The front of a car door lock needs a cover, seen through a 16.5 mm hole in the door handle and exposed to rain and salt. It goes over the lock's turning head, which is 15.08 mm across, starts 0.4 mm behind the visible face and has a 0.9 mm edge radius; two opposite notches in the head's side, 16 degrees wide and facing the key's flat sides, lie 1.6 to 2.3 mm behind the face and slope inward to 0.54 mm deep at the back. A key of 8.5 by 2.5 mm passes through the middle, and a 9.8 by 3.4 mm flap closes against the inside; the key drives the head directly, so the cover carries no torque. Fitting is by hand with bench tools, 100,000 a year.

This is a shallow cup drawn from 0.4 mm stainless 304, which needs no coating on the weather side. At 15.8 mm across it clears the handle's hole by 0.35 mm a side. Its 15.0 mm bore is a 0.08 mm press fit on the head.

The outer corner radius is 1.2 mm, which leaves 0.8 mm inside: two thicknesses for the draw, and just less than the head's own radius.

The slot is 9.1 by 2.9 mm. It clears the key by 0.3 mm at the ends and 0.2 mm at the sides, and the flap still laps it by 0.35 and 0.25 mm. It is pierced after the draw, so that drawing doesn't distort it.

Two 14 degree arcs of the rim are staked 0.5 mm inward, into the notches. They lock the cap on. The cup itself is round, so the slot must be lined up with the keyway before staking.

The part in OpenSCAD (millimetres):

```openscad
// Face cap.

$fn = 96;
eps = 0.01;

BLADE_W = 8.5;
BLADE_T = 2.5;
CAP_D = 15.8;
CAP_T = 0.4;
CAP_L = 2.3;
CAP_R = 1.2;
CAP_BORE = CAP_D - 2 * CAP_T;
CAP_SLOT = [BLADE_W + 0.6, BLADE_T + 0.4, 0.3];
STAKE_ARC = 14;
STAKE_L = 0.7;
STAKE_DEPTH = 0.5;

staked = true;

root = CAP_BORE / 2;
tip = root - STAKE_DEPTH;

// Revolves a profile through an arc centred on +Y
module sector(arc) {
    rotate([0, 0, 90 - arc / 2])
        rotate_extrude(angle = arc)
            children();
}

// An arc of the cap's rim, leaning inward.
// Its foot and its ends sink into the rim by a hair.
module stake(arc, thick) {
    z = CAP_L - STAKE_L;
    sector(arc + 2 * eps)
        polygon([
            [root, z - eps],
            [root + thick, z - eps],
            [root + thick, z],
            [tip + thick, CAP_L],
            [tip, CAP_L],
            [root, z]
        ]);
}

// The gap in the rim that a stake fills
module notch(arc) {
    sector(arc)
        translate([tip, CAP_L - STAKE_L])
            square([2 * STAKE_DEPTH, STAKE_L + eps]);
}

module slot() {
    slot_r = CAP_SLOT[2];
    translate([0, 0, -eps])
        linear_extrude(CAP_T + 2 * eps)
            offset(r = slot_r)
                offset(delta = -slot_r)
                    square([CAP_SLOT[0], CAP_SLOT[1]], center = true);
}

// A disc with a rounded bottom edge
module rounded_disc(r, h, fillet) {
    steps = $fn / 4;
    rotate_extrude()
        polygon(concat(
            [[0, 0]],
            [for (i = [0 : steps])
                let (a = 90 * i / steps)
                [r - fillet + fillet * sin(a), fillet - fillet * cos(a)]],
            [[r, h], [0, h]]
        ));
}

module cap() {
    difference() {
        rounded_disc(CAP_D / 2, CAP_L, CAP_R);
        translate([0, 0, CAP_T])
            rounded_disc(CAP_BORE / 2, CAP_L - CAP_T + eps, CAP_R - CAP_T);
        slot();
    }
}

// The rim is staked into two notches of the plug's head
if (staked) {
    difference() {
        cap();
        for (angle = [0, 180])
            rotate([0, 0, angle])
                notch(STAKE_ARC);
    }
    for (angle = [0, 180])
        rotate([0, 0, angle])
            stake(STAKE_ARC, CAP_T);
} else {
    cap();
}
```
